- Turns a walking robot's middle leg and carries the post that drives its other legs.
- Datum: the crank axis at the gear case's outer face; distances run outward.
- It runs in a 4.55 mm hole in the case's 1 mm steel wall. A gear's end face lies 1.1 mm inside the datum.
- Driven by a 2.2 mm steel square, corners 0.3 mm, ending at 13.8 mm.
- The leg axis is 8.5 mm off the crank axis. The leg is 3 mm thick with a 6.9 mm hole, its inner face at 13.95 mm.
- The post's flange seats at 17.1 mm; its spigot is 4.4 × 2.4 mm. An M3 screw passes it to a lock nut, hexagon 5.5 × 2.4 mm.
- From 9 to 12 mm a body plate leaves an opening of 14.2 mm radius.
- 129 mN·m at stall, so 15 N on the leg axis at mid stroke; runs dry at 106 rpm.
- 40,000 a year.

This part has to be arm, bearing and nut holder at once, and it rubs dry on steel and wood. Moulded nylon does all three in one piece, with no side cores.

A hub of 6.4 mm carries the torque from the square to a web 2 mm thick. The hub ends in a 4.4 mm journal that runs in the case's wall and stops on the gear. The square bore is 0.05 mm under size for a press fit, and the journal keeps about 0.8 mm of nylon outside its corners. Two core pins meet inside this long bore.

On the leg axis a 6.6 mm boss, 3.3 mm long, passes through the leg and gives it 0.3 mm of side play. Its end is bored for the post's spigot. Behind the web a hexagon pocket grips the nut, so the screw goes in from outside with one tool. The eyes are 8.8 mm across, so the crank sweeps 12.9 mm and clears the opening by 1.3 mm.

The model, in FreeCAD:

```python
"""Crank. N-shaped: the web's outer face lies on z = 0, the hub reaches in through the gear case's wall, the boss on +x out through the middle leg. z runs inward; the brief's datum, the case's outer face, lies at z = 13.8."""

import math
import FreeCAD as App
import Part
from FreeCAD import Vector

PLY = 3
PLAY = 0.1  # on each face of a gear or crank
LEG_PLAY = 0.15  # on each face of the leg, set by the length of the boss that it turns on
LOCK_NUT_AF, LOCK_NUT_HEX = 5.5, 2.4  # ISO 10511 M3
PAD_BORE = 3.15
PAD_T = 1.8
SLEEVE_D = 4.4
SLEEVE_L = PLY + 2 * LEG_PLAY
SPIGOT_L = 2.4
BOSS_D = 6.6
THROW = 8.5
SIDE_X = 48  # inner face of a side plate
LEG_X = SIDE_X + PLY + PAD_T + LEG_PLAY
STEEL_T = 1
CASE_X = 24
CASE_W = 30
SQUARE = 2.2
SQUARE_R = 0.3
RUN_FIT = 0.15
PRESS_FIT, SMALL_CHAMFER = 0.05, 0.2
HUB_D, CRANK_EYE_D, CRANK_T, DRAFT = 6.4, 8.8, 2, 1
CRANK_X = LEG_X - LEG_PLAY  # outer face
HUB_L = CRANK_X - CASE_X - CASE_W / 2 - PLAY
JOURNAL_L = STEEL_T + 2 * PLAY  # the crank runs in the outer wall and stops on the output gear


def drafted_hub(diameter, length, draft=DRAFT):
    """A hub on z = 0 that narrows upward."""
    return Part.makeCone(diameter / 2, diameter / 2 - length * math.tan(math.radians(draft)), length)


def rounded_square(side, radius, z):
    """The outline of a square with round corners, centred on the z axis."""
    half = side / 2
    flat = half - radius
    middle = flat + radius * math.sqrt(0.5)
    edges = []
    for angle in (0, 90, 180, 270):
        turn = App.Rotation(Vector(0, 0, 1), angle)
        a, b, c, d = [
            turn.multVec(Vector(x, y, z))
            for x, y in ((half, -flat), (half, flat), (middle, middle), (flat, half))
        ]
        edges += [Part.LineSegment(a, b).toShape(), Part.Arc(b, c, d).toShape()]
    return Part.Wire(edges)


def square_bore(length):
    """What a press fit on the output shaft's square takes away, from z = 0, with a lead-in at both mouths."""
    side = SQUARE - PRESS_FIT
    sections = [
        rounded_square(side + 2 * grown, SQUARE_R + grown, z)
        for z, grown in ((0, SMALL_CHAMFER), (SMALL_CHAMFER, 0), (length - SMALL_CHAMFER, 0), (length, SMALL_CHAMFER))
    ]
    return Part.makeLoft(sections, True, True)


eye_r = CRANK_EYE_D / 2
outline = Part.Wire([
    Part.LineSegment(Vector(0, -eye_r, 0), Vector(THROW, -eye_r, 0)).toShape(),
    Part.Arc(Vector(THROW, -eye_r, 0), Vector(THROW + eye_r, 0, 0), Vector(THROW, eye_r, 0)).toShape(),
    Part.LineSegment(Vector(THROW, eye_r, 0), Vector(0, eye_r, 0)).toShape(),
    Part.Arc(Vector(0, eye_r, 0), Vector(-eye_r, 0, 0), Vector(0, -eye_r, 0)).toShape(),
])
web = Part.Face(outline).extrude(Vector(0, 0, CRANK_T))
hub = drafted_hub(HUB_D, HUB_L)
journal = Part.makeCylinder(SLEEVE_D / 2, JOURNAL_L, Vector(0, 0, HUB_L))
collar = drafted_hub(CRANK_EYE_D - 2 * PLAY, LOCK_NUT_HEX).translated(Vector(THROW, 0, CRANK_T))
boss = drafted_hub(BOSS_D, SLEEVE_L).rotated(Vector(0, 0, 0), Vector(1, 0, 0), 180).translated(Vector(THROW, 0, 0))
crank = web.multiFuse([hub, journal, collar, boss]).removeSplitter()

crank = crank.cut(square_bore(HUB_L + JOURNAL_L))

# this pocket holds the crank pin's nut
nut_r = (LOCK_NUT_AF - PRESS_FIT) / 2 / math.cos(math.radians(30))
corners = [
    Vector(THROW + nut_r * math.cos(math.radians(60 * i)), nut_r * math.sin(math.radians(60 * i)), CRANK_T)
    for i in range(6)
]
pocket = Part.Face(Part.makePolygon(corners + corners[:1])).extrude(Vector(0, 0, LOCK_NUT_HEX))
crank = crank.cut(pocket)

crank = crank.cut(Part.makeCylinder(PAD_BORE / 2, SLEEVE_L + CRANK_T + 2, Vector(THROW, 0, -SLEEVE_L - 1)))

# seat of the post's spigot
seat = Part.makeCylinder((SLEEVE_D + RUN_FIT) / 2, SPIGOT_L + 2 * PLAY, Vector(THROW, 0, -SLEEVE_L))
crank = crank.cut(seat)

mouth = [e for e in crank.Edges if abs(e.CenterOfMass.z + SLEEVE_L) < 0.001]
crank = crank.makeChamfer(SMALL_CHAMFER, mouth)

result = crank
Part.show(result)
```
